- Front of a robot's motor junction box; it carries the plugs that the customer connects. Datum: the lid's centre.
- Box: 156 × 146 mm, 4 mm walls, flat gasket, M6 screws at (±70, ±65).
- Power connector: flange 140 × 45 mm, body 110 × 34 mm passing through, M4 screws at ±65 and ±16 mm from its own centre. The flange is 5 mm thick and the screws 10 mm long.
- Air union for a 16 mm hose: M26 thread, hexagon and nut 32 mm across flats.
- An M5 earth stud, pointing inward.
- Pulls and knocks from heavy plugs; IP65.
- 800 needed yearly.

Heavy plugs lever on this lid, and the gasket needs even pressure between four corner screws, so I want a stiff flat plate: 6.35 mm of 5052-H32, laser cut and powder coated.

The thickness also lets the connector's M4 screws go straight into tapped holes. They enter by 5 mm, more than their own diameter, and need no loose nuts inside the box.

The connector sits high, centred at (0, 22), in a cut-out of 112 × 36 mm that leaves 1 mm round its body. That frees the lower part for the air union at (32, -46), in a 26.5 mm hole. Its hexagon reaches 18.5 mm from its centre and so clears both the connector's flange and the box's wall. The earth stud takes the matching place at (-32, -46), in a 5 mm hole. Four 6.6 mm holes pass the box screws.

The part in build123d (millimetres):

```python
"""Motor lid."""

import math
from collections import namedtuple
from build123d import *

def corners(x, y):
    return ((x, y), (-x, y), (-x, -y), (x, -y))


def facing(origin, normal, x_dir=None):
    return Plane(origin, x_dir=x_dir or ((0, 1, 0) if abs(normal[0]) == 1 else (1, 0, 0)), z_dir=normal)


OUT = (0, 0, 1)
PITCH = {3: 0.5, 4: 0.7, 5: 0.8, 6: 1, 8: 1.25, 10: 1.5, 12: 1.75, 16: 2, 20: 2.5, 24: 3}
Holes = namedtuple("Holes", "mouths way d depth kind pitch")


def holes(plane, spots, d, depth, kind="drill", z=0.0, way=-1, pitch=None):
    mouths = tuple(plane.from_local_coords((x, y, z)) for x, y in spots)
    return Holes(mouths, plane.z_dir * way, d, depth, kind, pitch or (PITCH[d] if kind == "tap" else 0))


MIDDLE = ((0, 0),)
DRILL_STEP = 25.4 / 64
THROUGH = 4  # a tap runs so far past the end of a through hole
BOX_SIZE = (156, 146)
BOX_WALL = 4
BOX_SCREWS = corners(70, 65)
BOX_HOLE = 6.6
BOX_CORNER = 6
LID_THICK = 6.35
MOTOR_INLET_AT, MOTOR_INLET_CUT, MOTOR_INLET_SCREWS = (0, 22), (112, 36), corners(65, 16)
LID_PORTS = ((-32, -46), (32, -46))
AIR_INLET = 26
CUT = Mode.SUBTRACT


def outline(points, radius=0.0):
    with BuildSketch() as sketch:
        area = sum(a[0] * b[1] - a[1] * b[0] for a, b in zip(points, [*points[1:], points[0]]))
        Polygon(*(points if area > 0 else points[::-1]), align=None)
        if radius:
            fillet(sketch.vertices(), radius)
    return sketch.sketch


def oblong(width, height, radius=0.0, at=(0, 0)):
    return outline([(at[0] + x, at[1] + y) for x, y in corners(width / 2, height / 2)], radius)


def slab(sketch, z0, z1, mode=Mode.ADD, on=Plane.XY, draft=0.0):
    """The sketch, extruded from z0 to z1; with draft it narrows toward z1."""
    return extrude(on.offset(z0) * sketch, abs(z1 - z0), dir=on.z_dir * math.copysign(1, z1 - z0), taper=draft, mode=mode)


def turned(profile, mode=Mode.ADD, on=Plane.XY, at=MIDDLE):
    """The profile (radius, z), revolved about the plane's normal at each of the spots."""
    solid = Solid.revolve(Plane.XZ * outline(profile).face(), 360, Axis.Z)
    return add([on.location * Pos(*spot) * solid for spot in at], mode=mode)


def disc(radius, z0, z1, mode=Mode.ADD, on=Plane.XY, at=MIDDLE, draft=0.0):
    return turned([(0, z0), (radius, z0), (radius - abs(z1 - z0) * math.tan(math.radians(draft)), z1), (0, z1)], mode, on, at)


def pilot_hole(row):
    """Diameter and full depth of what is drilled ahead of a tap or reamer."""
    if row.kind == "tap":
        return round(row.d - row.pitch + 0.001, 1), row.depth + 2 * row.pitch
    return (round((row.d - 0.1) // DRILL_STEP * DRILL_STEP, 3) if row.d > 13 else row.d - 0.2, row.depth + 1) if row.kind == "ream" else (row.d, row.depth)


def point_length(d):
    return d / 2 / math.tan(math.radians(59))


def machine(seats, table):
    """Cuts the seats, then the holes."""
    for seat in seats.values():
        disc(seat.radius, 0, seat.height, CUT, seat.plane)
    for row in table.values():
        d, depth = pilot_hole(row)
        step = [(d / 2, row.depth), (d / 2, depth)] if depth > row.depth else []
        profile = [(0, -2), (row.d / 2, -2), (row.d / 2, row.depth), *step, (0, depth + (0 if row.kind == "flat" else point_length(d)))]
        tool = Solid.revolve(Plane.XZ * outline(profile).face(), 360, Axis.Z)
        add([Plane(mouth, z_dir=row.way).location * tool for mouth in row.mouths], mode=CUT, clean=False)


def box_inside():
    x, y = (size / 2 - BOX_WALL for size in BOX_SIZE)
    quarter = [(x, y - 12), (x - 8, y - 12), (x - 12, y - 8), (x - 12, y)]
    return [(sx * u, sy * v) for sx, sy in corners(1, 1) for u, v in quarter[::sx * sy]]


def box_slice(thickness, hollow, hole=BOX_HOLE):
    slab(oblong(*BOX_SIZE, BOX_CORNER), 0, thickness)
    disc(hole / 2, 0, thickness, CUT, at=BOX_SCREWS)
    if hollow:
        slab(outline(box_inside()), 0, thickness, CUT)


MOTOR_LID_HOLES = {"Connector screws": holes(facing((*MOTOR_INLET_AT, LID_THICK), OUT), MOTOR_INLET_SCREWS, 4, LID_THICK + THROUGH, "tap"),
                   "Earth stud": holes(Plane.XY, LID_PORTS[:1], 5, LID_THICK + 1, z=LID_THICK)}

with BuildPart() as part:
    box_slice(LID_THICK, False)
    slab(oblong(*MOTOR_INLET_CUT, 3, MOTOR_INLET_AT), 0, LID_THICK, CUT)
    disc(AIR_INLET / 2 + 0.25, 0, LID_THICK, CUT, at=LID_PORTS[1:])
    machine({}, MOTOR_LID_HOLES)

result = part.part
```
